A drone's top cover screws down onto a flat ledge round the opening of its canopy, and this part keeps drizzle out of the joint; 300 are needed a year. Measured from the centreline (x) and the rotor centre (y, nose negative), the ledge's outer edge runs through (±57.2, -198.7), (±76.7, -159.7) and (±76.7, 78.7), the last corners rounded to R 53.7, and the ledge is 16.7 mm wide. The cover's skirt bears on the outermost 2 mm. Ten feet of 6.4 mm on the cover stand on the ledge and hold the gap at 1.0 mm, at (±56, -174), (±66, -140), (±66, -112), (±66, -44) and (±57, 53). Gate marks may stand up at the ledge's inner edge at x = ±60, y = -80.

The gap is fixed at 1.0 mm by the cover's feet, so thickness sets the squeeze. Foam 1.5 mm thick is pressed by a third, enough to follow two moulded faces without bowing the cover.

The shape is flat with plain edges, so a steel-rule die cuts it in one stroke. The outer edge lies 0.5 mm inside the ledge's edge, which keeps foam from showing and still puts 1.5 mm of it under the skirt.

The ring is 19.2 mm wide, and its inner 3.0 mm hang free over the opening. Cut flush with the ledge, it would have only 1.1 mm of foam inside the two foremost holes; as drawn it has 4.1 mm. Outside every hole at least 5.6 mm of foam are unbroken, so the sealing line passes outside the screws. The screws' own holes then lead to the dry side, and rain can stand in the cover's open wells above their heads. This gasket can't stop that, so the cover's designer is asked to put a nylon washer, 3.2 x 6 x 0.5 mm, under each of the ten heads. It fits the wells, which are 6.6 mm wide at the floor, and leaves every screw at least 4 mm of thread. The holes are 7 mm, 0.3 mm a side clear of the feet; foam caught under a foot would spoil the gap.

At each gate mark the inner edge steps out to x = 65 over a length of 12 mm. The mark then touches nothing, and 11 mm of foam still runs past it.

The model, in CadQuery:

```python
"""Cover gasket."""

import math
import cadquery as cq

SIDES = (1, -1)
COLUMN_X, COLUMN_Y = 66, (-112, -58)  # places of the cover's feet along the sides; the second y isn't used here
NOSE_Y, NOSE_HALF, CHEEK_Y, BODY_HALF, TAIL_Y, CORNER_R, TAIL_R = -200, 58, -160, 78, 80, 8, 55
COVER_POSTS, COVER_INSERTS = [(56, -174), (COLUMN_X, COLUMN_Y[0]), (57, 53)], [(COLUMN_X, -140), (COLUMN_X, -44)]
GASKET_T, GASKET_EDGES, GASKET_HOLE = 1.5, (1.8, 21), 7
CANOPY_GATE_Y, GASKET_RELIEF = -80, (13, 12, 2)  # inset, length and corner of the cut-outs round the canopy's two gate marks, inside the sealing line


def both(points):
    """Each point and its mirror image across x = 0."""
    return [(s * x, y) for x, y in points for s in SIDES]


def symmetric(half):
    """A whole outline from its right half, given from front to rear."""
    return [*half, *((-p[0], *p[1:]) for p in reversed(half))]


def outline(points):
    """A closed outline through (x, y, corner radius)."""
    corners = [cq.Vector(x, y) for x, y, _ in points]
    wire = cq.Workplane("XY")
    for k, corner in enumerate(corners):
        back, on = (corners[k - 1] - corner).normalized(), (corners[(k + 1) % len(corners)] - corner).normalized()
        r, half = points[k][2], back.getAngle(on) / 2
        start, end = corner + back * (r / math.tan(half)), corner + on * (r / math.tan(half))
        middle = corner + (back + on).normalized() * (r / math.sin(half) - r)
        wire = wire.lineTo(start.x, start.y) if k else wire.moveTo(start.x, start.y)
        wire = wire.threePointArc((middle.x, middle.y), (end.x, end.y))
    return wire.close()


def canopy_corners(inset):
    """The canopy's outline, set in from the one at its lower edge, which lies 1.3 outside the ledge's edge."""
    lean = math.atan2(CHEEK_Y - NOSE_Y, BODY_HALF - NOSE_HALF)
    corner = max(CORNER_R - inset, 3)
    return symmetric([(NOSE_HALF - inset * math.tan(lean / 2), NOSE_Y + inset, corner), (BODY_HALF - inset, CHEEK_Y + inset * math.tan(math.pi / 4 - lean / 2), corner),
                      (BODY_HALF - inset, TAIL_Y - inset, TAIL_R - inset)])


WELLS = both(COVER_POSTS + COVER_INSERTS)


def gasket_opening():
    """The corners of the gasket's inner edge."""
    (nose, cheek, tail), (inset, length, r) = canopy_corners(GASKET_EDGES[1])[:3], GASKET_RELIEF
    edge, back, front, rear = tail[0], BODY_HALF - inset, CANOPY_GATE_Y - length / 2, CANOPY_GATE_Y + length / 2
    return symmetric([nose, cheek, *((x, y, r) for x, y in ((edge, front), (back, front), (back, rear), (edge, rear))), tail])


gasket = (
    outline(canopy_corners(GASKET_EDGES[0])).extrude(GASKET_T)
    .cut(outline(gasket_opening()).extrude(GASKET_T))
    .faces(">Z").workplane(origin=(0, 0, 0))
    .pushPoints(WELLS).hole(GASKET_HOLE)
)

result = gasket
```
